A telescope's tripod needs a brace that forces its three legs apart and holds spare eyepieces. It slides on a vertical 12 mm rod, and a hand nut with a 22 mm hub pushes it up from below with as much as 600 N.

The legs are 35 mm tubes, 120 degrees apart, leaning out 25 degrees from the vertical. At the level of the part's top face their axes are 183.8 mm from the rod's. To fold the tripod, the user lowers the part 50 mm and turns it 60 degrees; the legs then hang upright with their axes 77 mm from the rod's, and must find room. Eyepieces have 31.75 or 50.8 mm barrels and are up to 40 mm wide above the smaller barrel. It lives outdoors in dew, and 4,000 are needed a year.

Each leg takes a third of the nut's force, 200 N upwards, and the 25 degree lean turns that into 200 / tan 25 = 430 N outwards. Three arms carry it. Their ends are scooped to the tube's radius and lean, so they bear on a surface and can't slip sideways.

It is die cast in A380 and powder coated: a 3 mm plate with a 12 mm rim. Bending grows towards the rod, so the ribs deepen from 12 to 18 mm at the hub. I estimate about 70 MPa there, still to be tested.

Between the arms, 70 mm notches centred 87 mm out clear the folded legs. The rod's hole is 12.7 mm at its narrowest, so the part slides freely.

Three 33 mm holes and one of 52 mm take barrels with over 1 mm to spare. Two of the small holes share an arm, 40 and 92 mm from the rod's axis; the third is on an arm of its own, also 92 mm out, where an eyepiece 40 mm wide clears the leg to over 100 mm above the plate. In line with the other two, 144 mm out, it would be under a leg, and the same eyepiece would run 4 mm into the leg only 10 mm above the plate.

The part in CadQuery (millimetres):

```python
"""Tray."""

import math
import cadquery as cq

DRAFT = 1.5
SPLAY = 25
HINGE_R = 77
TONGUE_R = 12
STOP_PAD = 8
HINGE_DROP = STOP_PAD + TONGUE_R
UPPER_D = 35
TRAY_DROP, TRAY_R, TRAY_RIM, TRAY_HUB, TRAY_WALL, NOTCH_AT, NOTCH_D = 249, 183, 12, 18, 3, 87, 70
ROD_D = 12


def tan(angle):
    return math.tan(math.radians(angle))


def polar(r, angle):
    return r * math.cos(math.radians(angle)), r * math.sin(math.radians(angle))


def outline(points):
    """A face through corners (x, y)."""
    return cq.Sketch().polygon([*points, points[0]])


def oblong(x0, x1, y0, y1):
    return outline([(x0, y0), (x1, y0), (x1, y1), (x0, y1)])


def peg(d, root, tip, draft=DRAFT):
    """A drafted boss or cored hole, of diameter d at its tip."""
    r = d / 2 + abs(tip - root) * tan(draft)
    return (
        cq.Workplane("XZ")
        .polyline([(0, root), (r, root), (d / 2, tip), (0, tip)])
        .close()
        .revolve(360, (0, 0, 0), (0, 1, 0))
    )


def raised(face, root, tip, draft=DRAFT):
    """A face extruded from its root, narrowing toward its tip."""
    part = cq.Workplane("XY").placeSketch(face).extrude(abs(tip - root), taper=draft)
    if tip < root:
        part = part.mirror("XY")
    return part.translate((0, 0, root))


def thrice(part):
    """A part repeated at each third of a turn about z."""
    return part.union(part.rotate((0, 0, 0), (0, 0, 1), 120)).union(part.rotate((0, 0, 0), (0, 0, 1), 240))


TRAY_HOLES = [(40, 0, 33), (92, 0, 33), (*polar(92, 240), 33), (*polar(60, 120), 52), (0, 0, ROD_D + 0.6)]


def tray_form(wall):
    arm = outline([(0, -52 + wall), (TRAY_R - wall, -26 + wall), (TRAY_R - wall, 26 - wall), (0, 52 - wall)])
    arm = arm.vertices(">X").fillet(2)
    # notches for the folded legs
    notch = peg(NOTCH_D + 2 * wall, 1, -TRAY_RIM - 1, 3).translate((*polar(NOTCH_AT, 60), 0))
    leg = (
        cq.Workplane("XY", origin=(0, 0, -320))
        .circle(UPPER_D / 2 + wall)
        .extrude(120)
        .rotate((0, 0, 0), (0, 1, 0), -SPLAY)
        .translate((HINGE_R, 0, TRAY_DROP - HINGE_DROP))
    )
    return thrice(raised(arm, -TRAY_RIM, -wall, 3)).cut(thrice(notch)).cut(thrice(leg))


def tray_rib(face, x0, x1):
    """As deep as the hub up to x0, and as the rim from x1 on."""
    relief = (
        cq.Workplane("XZ")
        .polyline([(x0, -TRAY_HUB), (x1, -TRAY_RIM), (TRAY_R, -TRAY_RIM), (TRAY_R, -TRAY_HUB)])
        .close()
        .extrude(400, both=True)
    )
    return raised(face, -2, -TRAY_HUB).cut(relief)


tray = tray_form(0).cut(tray_form(TRAY_WALL))
tray = tray.union(peg(22, -1, -TRAY_HUB))

# ribs, deepest at the hub, carry the hand nut's force out to the legs
ribs = [outline([(17, y * 30.5), (118, y * 22.5), (118, y * 26.3), (19, y * 34.2)][::y]) for y in (1, -1)]
spoke = tray_rib(oblong(9, 50.5, -2.5, 2.5), 41, 48).rotate((0, 0, 0), (0, 0, 1), 60)
tray = tray.union(thrice(spoke))
for rib in ribs:
    tray = tray.union(thrice(tray_rib(rib, 30, 110)))
tray = tray.union(thrice(raised(oblong(116, 120, -34, 34), -2, -TRAY_RIM)))

for x, y, d in TRAY_HOLES:
    tray = tray.cut(peg(d, -TRAY_HUB - 1 if d < 20 else -TRAY_WALL, 1, 2).translate((x, y, 0)))

result = tray
```
